The drive of a cassette lift hangs through the base casting from this one piece. Datum is the lifting column's axis and the plane of the base's four pads, which have M5 threads at ±62 mm, 35.5 in front and 49.5 behind. Two legs hang below, their tops level with the pads. Each spans 34 to 53.5 sideways, from 11 in front to 19.5 behind, with M4 threads at ±48, 4 in front and ±40, 13 behind. The 48.3 mm column slides up through the middle with wires tied to it that stand about 5 mm proud. The signal wires, a 6 mm bundle, bend over beside the left leg, close under the pads' plane, about 58 left and from 12 behind to level with the axis. A rubber bumper of 8 mm is glued underneath, 40 right and 28 in front; the lift can push up on it with 550 N if the motor stalls there. At its lowest, the moving head comes to 18 mm above the pads, and a screw head beyond 65 right, 31 to 39 behind, to 13; the bracket that carries this screw, beyond 69 right, 6 to 44 behind, comes to 8. 300 a year.

I mill the flange from 10 mm 6061-T6 plate in two set-ups. The worst load is a stall against the bumper. It pushes 24 mm in front of the leg's nearest screw, so the plate bends by 550 × 24 = 13,200 N mm. Beside that screw's seat about 29 mm of plate remains between the bore and the side: 13,200 / (29 × 10²/6) = 27 MPa, low for this alloy.

The bore is 63 mm, which leaves 7.3 mm round the column for the tied wires. Its lower rim has a 2.5 mm chamfer, so wires rising with the column don't catch.

The outline is 136 × 131 mm, enough for the pads' four screws, with the rear corners cut off at 16 mm and a notch in the left edge over the bend of the signal wires. The M4 heads sink 2.5 mm and stand 1.5 proud. With the M5 heads on top, the stack is 15 mm high, under the 18 allowed; below the low screw head there is only the 10 mm plate, which ends at 68, short of the bracket.

CAD program (build123d, mm):

```python
"""Drive flange."""

from build123d import *

UP = (0, 0, 1)
SIDES = (-1, 1)
UNDER = (Align.CENTER, Align.CENTER, Align.MAX)
CLEAR = {2: 2.2, 2.5: 2.9, 3: 3.4, 4: 4.5, 5: 5.5, 6: 6.6, 8: 9}
COUNTERBORE = {2.5: 5.3, 3: 6, 4: 8, 6: 11}
FLANGE_T = 10
FLANGE_HALF = 68
FLANGE_Y = (-52, 79)
FLANGE_CORNER = 16
FLANGE_BORE = 63
FLANGE_NOTCH_X, FLANGE_NOTCH_Y, FLANGE_RELIEF = -55.5, (-13.5, 12), 2.5
FLANGE_SCREWS = [(s * 62, y) for s in SIDES for y in (-35.5, 49.5)]
LEG_END_SCREWS = [(48, -4), (40, 13)]
LEG_SCREWS, LEG_SINK = [(s * x, y) for s in SIDES for x, y in LEG_END_SCREWS], 2.5
CUTTER_R = 3.2  # inside corners of milled outlines


def seats(points, way):
    """Places on a face that looks along way."""
    return [Plane(origin=point, z_dir=way).location for point in points]


def level(points, z):
    return [(x, y, z) for x, y in points]


def drilled(points, way, diameter, depth):
    with Locations(*seats(points, way)):
        Cylinder(diameter / 2, depth, align=UNDER, mode=Mode.SUBTRACT)


def counterbored(points, way, thread, through, sink):
    drilled(points, way, CLEAR[thread], through)
    drilled(points, way, COUNTERBORE[thread], sink)


def rims(part, end):
    """The round edges at one end along z (0: the lowest, -1: the highest), smallest first."""
    return part.edges().filter_by(GeomType.CIRCLE).group_by(Axis.Z)[end].sort_by(SortBy.RADIUS)


with BuildPart() as flange:
    with BuildSketch() as outline:
        with Locations((0, sum(FLANGE_Y) / 2)):
            Rectangle(2 * FLANGE_HALF, FLANGE_Y[1] - FLANGE_Y[0])
        chamfer(outline.vertices().group_by(Axis.Y)[-1], FLANGE_CORNER)
        with Locations((FLANGE_NOTCH_X, sum(FLANGE_NOTCH_Y) / 2)):
            RectangleRounded(FLANGE_HALF, FLANGE_NOTCH_Y[1] - FLANGE_NOTCH_Y[0], CUTTER_R, align=(Align.MAX, Align.CENTER), mode=Mode.SUBTRACT)
        Circle(FLANGE_BORE / 2, mode=Mode.SUBTRACT)
    extrude(amount=FLANGE_T)
    chamfer(rims(flange, 0)[-1], FLANGE_RELIEF)  # clears the column's wires at the top of the travel
    drilled(level(FLANGE_SCREWS, FLANGE_T), UP, CLEAR[5], FLANGE_T)
    counterbored(level(LEG_SCREWS, FLANGE_T), UP, 4, FLANGE_T, LEG_SINK)

result = flange.part
```
